A 165 kg chip conveyor, 1549 high, stands on a narrow stand and would tip sideways if it were left loose, so this foot ties one of its two legs to the shop floor, which may be wet with coolant. The leg is a 50.8 x 50.8 x 4.76 steel angle, cut to stand on this foot, with one flange against the body's side; measured outward from that side it reaches 50.8, and an M12 floor anchor must be reachable with a socket beyond it. Allow for the whole weight, 1.6 kN, pressing down, and for 0.82 kN of lift, which comes from a 200 N push at the top acting over the 379 between the anchor and the far edge of the stand (200 x 1549 / 379); 150 are needed a year.

Lift decides this part, because the anchor pulls on the plate beside the leg and bends it. It is a flat plate of S235, laser cut, which welds readily to the steel leg and is painted with it.

The plate is 62 x 125 and 6 thick. Its 62 leaves 5.6 on each side of the angle for a weld. The 14 hole clears an M12 anchor and lies 31.7 outside the leg's edge, which gives a socket room.

At that edge the lift bends the plate with 820 x 31.7 = 26,000 N mm. Over the full width the section is 62 x 6² / 6 = 372 mm³, so the stress averages 70 MPa. That leaves a reserve below the steel's 235 for the peak beside the angle's thin edge. A 3 mm plate would see 280 MPa and yield. The other end reaches 20 under the body, and the corners are rounded to 2.

CAD program (CadQuery, mm):

```python
"""Near foot. The origin lies on the floor, 42.5 outward from the body's side; -y points outward."""

import cadquery as cq

CORNER = 2
BOLT_HOLE = 7
FOOT_T = 6
NEAR_FOOT = (62, 125)
NEAR_ANCHOR = (0, -40)
NEAR_ANCHOR_D = 14


def plate(length, width, t, holes=(), d=BOLT_HOLE, corner=0):
    """A flat plate about its middle, on z = 0."""
    flat = cq.Workplane("XY").rect(length, width).extrude(t)
    if corner:
        flat = flat.edges("|Z").fillet(corner)
    if holes:
        flat = flat.cut(cq.Workplane("XY").pushPoints(holes).circle(d / 2).extrude(t))
    return flat


result = plate(*NEAR_FOOT, FOOT_T, [NEAR_ANCHOR], NEAR_ANCHOR_D, CORNER)
```
